The deck is the top plate of a glass lifter's arm; 300 are needed a year. Measured from the lift axis with y forward, it joins two 8 mm side plates, 60 mm deep, with inner faces at x ±82, whose noses turn down 59° at y 92; a console ends the arm at y -587. A bore 100 ISO 15552 cylinder stands on the axis (55 mm boss, four M10 on an 89 mm square) and puts 2.9 kN and 630 N·m into the arm. Two tilt bearings take M8 screws at x ±67.5, y -122 and -182, and between them a rod with a 46 mm eye is lowered through; it crosses at y -145 to -115 with the cups upright, and over the 90° tilt the rod and its eye's shank sweep y -158 to -99. Hoses rise through a grommet for a 60 mm hole at (36, -330), and a hose clip takes an M5 screw at (-74, 0). The press brake's die opens 80 mm.

The lift cylinder and the tilt bearings both load this plate, so I make it from 8 mm S355, laser cut and bent once. It is 164 mm wide, to fit between the sides.

The arm bends most at the cylinder's boss, where a 55.5 mm hole leaves the arm 14.2 cm³: 630 N·m gives 44 MPa. The boss centres the cylinder, so the four screw holes can be 11 mm.

The rod slot is 56 x 106 mm, which lets the 46 mm eye through when the tilt cylinder is lowered in. Its ends, at y -185 and -79, clear the swinging rod by 27 and 20 mm. The front bends down 59° at a 12 mm inside radius and runs on 120 mm, tying the two noses together.

The front pair of cylinder holes ends 38.6 mm from the bend line, inside the die's 40 mm half opening. They would distort in the bend, so all four are drilled afterwards. The 8 mm thickness also holds the clip's M5 thread without a nut.

The part in OpenSCAD (millimetres):

```openscad
// Deck.

$fn = 96;

FIT = 0.2;  // play of plates and tubes that are fitted up for welding
SPIGOT_PLAY = 0.5;  // of the cylinders' bosses in their mountings
ARM_W = 180;
PLATE_T = 8;
ARM_IN = ARM_W / 2 - PLATE_T;
NOSE_TOP_Y = 92;
NOSE_R = 28;
NOSE_FLANGE = 120;
DECK_BEND_R = 12;
PIVOT_Y = 165;
PIVOT_Z = -178;
ROD_SLOT_Y = -132;
ROD_SLOT_L = 106;
ROD_SLOT_W = 56;
ROD_SLOT_R = 12;
GROMMET_X = 36;
GROMMET_Y = -330;
GROMMET_HOLE = 60;
CLIP_X = -62;
CLIP_Y = 0;
CLIP_REACH = 12;
CLIP_HOLE = 5;
CONSOLE_Y = -661;
CONSOLE_Z = 68;
CONSOLE_SLOPE = 42;
CONSOLE_DEEP = 100;
LIFT_PITCH = 89;  // the lift cylinder's screws
LIFT_BOSS = 55;
LIFT_SCREW_HOLE = 11;
TRUNNION_Y = -152;
YOKE_W = 112;
BLOCK_T = 20;
BLOCK_PITCH = 60;
BLOCK_X = YOKE_W / 2 + 1.5 + BLOCK_T / 2;
BLOCK_HOLE = 9;
BEND_STEPS = 24;
eps = 0.1;

// Where a line from point touches the circle; side 1 lies anticlockwise about the centre.
function tangent(point, centre, radius, side) =
    let (d = point - centre,
         a = atan2(d[1], d[0]) + side * acos(radius / norm(d)))
    centre + radius * [cos(a), sin(a)];

// Where the arm meets the console's sloping back.
function arm_end_y(z) =
    CONSOLE_Y + (CONSOLE_DEEP + (z - CONSOLE_Z) * cos(CONSOLE_SLOPE)) / sin(CONSOLE_SLOPE);

NOSE_TOUCH = tangent([NOSE_TOP_Y, 0], [PIVOT_Y, PIVOT_Z], NOSE_R, -1);
NOSE_ANGLE = atan2(-NOSE_TOUCH[1], NOSE_TOUCH[0] - NOSE_TOP_Y);
DECK_BEND_Y = NOSE_TOP_Y - (DECK_BEND_R + PLATE_T) * tan(NOSE_ANGLE / 2);
DECK_Y0 = arm_end_y(0) + FIT;

// A point of the bend, as [y, z], at an angle from the vertical.
function bend_point(r, a) =
    [DECK_BEND_Y + r * sin(a), -PLATE_T - DECK_BEND_R + r * cos(a)];

// The bent plate seen from the side, y across and z up.
module deck_profile() {
    down_nose = [cos(NOSE_ANGLE), -sin(NOSE_ANGLE)];
    r_out = DECK_BEND_R + PLATE_T;
    polygon(concat(
        [[DECK_Y0, 0]],
        [for (i = [0 : BEND_STEPS]) bend_point(r_out, NOSE_ANGLE * i / BEND_STEPS)],
        [bend_point(r_out, NOSE_ANGLE) + NOSE_FLANGE * down_nose,
         bend_point(DECK_BEND_R, NOSE_ANGLE) + NOSE_FLANGE * down_nose],
        [for (i = [BEND_STEPS : -1 : 0]) bend_point(DECK_BEND_R, NOSE_ANGLE * i / BEND_STEPS)],
        [[DECK_Y0, -PLATE_T]]
    ));
}

// Four holes, centred on the origin.
module hole_grid(dx, dy, d) {
    for (x = [-dx / 2, dx / 2], y = [-dy / 2, dy / 2])
        translate([x, y]) circle(d = d);
}

// The cut-outs of the deck's flat top.
module deck_cutouts() {
    translate([0, ROD_SLOT_Y])
        offset(r = ROD_SLOT_R)
            square([ROD_SLOT_W - 2 * ROD_SLOT_R, ROD_SLOT_L - 2 * ROD_SLOT_R], center = true);
    translate([GROMMET_X, GROMMET_Y]) circle(d = GROMMET_HOLE);
    circle(d = LIFT_BOSS + SPIGOT_PLAY);  // seat for the rear face of an ISO 15552 cylinder, bore 100
    hole_grid(LIFT_PITCH, LIFT_PITCH, LIFT_SCREW_HOLE);
    translate([0, TRUNNION_Y]) hole_grid(2 * BLOCK_X, BLOCK_PITCH, BLOCK_HOLE);
    translate([CLIP_X - CLIP_REACH, CLIP_Y]) circle(d = CLIP_HOLE);
}

module deck() {
    difference() {
        rotate([90, 0, 90])
            linear_extrude(height = 2 * ARM_IN, center = true)
                deck_profile();
        translate([0, 0, -PLATE_T - eps])
            linear_extrude(height = PLATE_T + 2 * eps)
                deck_cutouts();
    }
}

deck();
```
